This skin closes the left side and top of a benchtop vacuum oven. For service it lifts off while the door stays hung on the right.
- Datum: bench, front middle; x right, y back, z up. Cabinet: 422 wide, 424 deep, 587 high.
- Base, deck and front frame end at x −210.2. M4 screws enter the deck at z 147.5, y 56, 225 and 394.
- The control panel, front at y 0, fills the width up to z 157.8. The frame above it lies between y 2 and 60.
- Right skin: x 210.2 to 211, top edge z 586.2. M4 screws come through it at z 577, y 76, 234 and 392.
- Rear cover: on y 424, M4 at x −202, z 185, 368 and 551.
- A hooked strip is fixed inside the left face, z 41 to 55.
- Hands lift the oven by the base's edge, below z 12.4.
- 400 a year.

The door's hinges are on the right, so a skin that comes off with the door hung can only be the left side and top. That also suits the brake: a U with legs 575 deep under a 422 top would strike the ram, while an L clears it. It is 0.8 mm DC01 steel, laser cut, folded and powder coated.

The front edges turn in by 12 and the rear ones by 16, which stiffens the thin sheet. The left rear flange also holds clinch nuts for the rear cover. Below z 145 the front edge stays flat, since the control panel fills the width there.

On the right, the top steps in by the skin's 0.8 and turns down 18. This flange lies inside the right skin and holds three M4 clinch nuts. It starts at y 63, behind the front frame, which takes up the same space further forward.

The side ends at z 12.4, so lifting hands bear on the base and not on a thin edge.

The model, in CadQuery:

```python
"""Cover. Left side and top. It lifts off with the door still hung, and lays the electrics open."""

import cadquery as cq

RIGHT, BACK, UP = cq.Vector(1, 0, 0), cq.Vector(0, 1, 0), cq.Vector(0, 0, 1)
LEFT, FRONT, DOWN = -RIGHT, -BACK, -UP
CLEAR = {3: 3.4, 4: 4.5, 5: 5.5, 6: 6.6}
CLINCH_HOLE = {3: 4.2, 4: 5.4, 5: 6.4, 6: 8.7}
WIDTH, DEPTH, HEIGHT = 422, 424, 587
FOOT_H = 10
COVER_T = 0.8
CHASSIS_T = 1.2
HALF = WIDTH / 2
INNER = HALF - COVER_T
FRONT_RETURN, RETURN = 12, 16  # flanges round the cover's front and rear edges
DECK_Z = 159
RELIEF_Z = 145  # foot of the slit under the cover's front flange
SKIRT_Z = FOOT_H + 2 * CHASSIS_T  # the sides end where the base's rounded edge begins, so that lifting hands bear on that
SIDE_SCREW_YZ = [(y, 147.5) for y in (56, 225, 394)]
TOP_LAP, TOP_LAP_Y = 18, (63, 406)  # the top's flange inside the right side
TOP_SCREW_YZ = [(y, HEIGHT - 10) for y in (76, 234, 392)]
REAR_SCREW_X, REAR_SCREW_ZS = 202, (185, 368, 551)


def bent(corner, back, out, width, length, t):
    """Section of a folded sheet: width along back and length along out from the outside corner, with inside radius t."""
    return (
        cq.Workplane(cq.Plane(corner, back, back.cross(out)))
        .moveTo(0, length)
        .lineTo(0, 2 * t)
        .tangentArcPoint((2 * t, 0), relative=False)
        .lineTo(width, 0)
        .lineTo(width, t)
        .lineTo(2 * t, t)
        .tangentArcPoint((t, 2 * t), relative=False)
        .lineTo(t, length)
        .close()
    )


def flange(start, end, back, out, length, t, mitre=(False, False)):
    """A square flange with its bend. start to end is the outside corner; the parent sheet lies toward back and ends 2 t from it."""
    start, end = cq.Vector(*start), cq.Vector(*end)
    span = (end - start).Length
    way = (end - start).normalized()
    fold = bent(start, back, out, 3 * t, length, t).extrude(span * way.dot(back.cross(out)))
    a, b = [length - 2 * t if cut else 0 for cut in mitre]
    outline = (
        cq.Workplane(cq.Plane(start, way, way.cross(out)))
        .polyline([(0, 0), (span, 0), (span, 2 * t), (span - b, length), (a, length), (0, 2 * t)])
        .close()
        .extrude(4 * t, both=True)
    )
    return fold.intersect(outline)


def side_edges(s, top):
    """Front and rear flanges of one side of the cover, and the tongue that lies beside the control panel."""
    t, x = COVER_T, s * HALF
    front = flange((x, 0, DECK_Z), (x, 0, top), BACK, LEFT * s, FRONT_RETURN, t, (False, True))
    rear = flange((x, DEPTH, SKIRT_Z), (x, DEPTH, top), FRONT, LEFT * s, RETURN, t, (False, True))
    holes = (
        cq.Workplane("XZ", origin=(0, DEPTH, 0))
        .pushPoints([(s * REAR_SCREW_X, z) for z in REAR_SCREW_ZS])
        .circle(CLINCH_HOLE[4] / 2)
        .extrude(t)
    )
    tongue = cq.Workplane(origin=(x - s * t / 2, t, SKIRT_Z)).box(
        t, 2 * t, RELIEF_Z - SKIRT_Z, centered=(True, True, False)
    )
    return rear.cut(holes).union(front).union(tongue)


# The right side is a sheet of its own, since so deep a U strikes the brake's ram
t, edge, (start, end) = COVER_T, HALF - 2.5 * COVER_T, TOP_LAP_Y
part = bent(cq.Vector(-HALF, 2 * t, HEIGHT), RIGHT, DOWN, WIDTH, HEIGHT - SKIRT_Z, t).extrude(DEPTH - 4 * t)
part = part.union(side_edges(-1, HEIGHT - 2.5 * t))
for y, back, length in ((0, BACK, FRONT_RETURN), (DEPTH, FRONT, RETURN)):
    part = part.union(flange((-edge, y, HEIGHT), (edge, y, HEIGHT), back, DOWN, length, t, (True, True)))
part = part.cut(
    cq.Workplane(origin=(HALF, (start + end) / 2, HEIGHT - t)).box(
        8 * t, end - start + 2, t, centered=(True, True, False)
    )
)
part = part.union(flange((INNER, start, HEIGHT), (INNER, end, HEIGHT), LEFT, DOWN, TOP_LAP, t))
part = part.cut(cq.Workplane("YZ").pushPoints(TOP_SCREW_YZ).circle(CLINCH_HOLE[4] / 2).extrude(HALF))
part = part.cut(cq.Workplane("YZ").pushPoints(SIDE_SCREW_YZ).circle(CLEAR[4] / 2).extrude(-HALF))

result = part
```
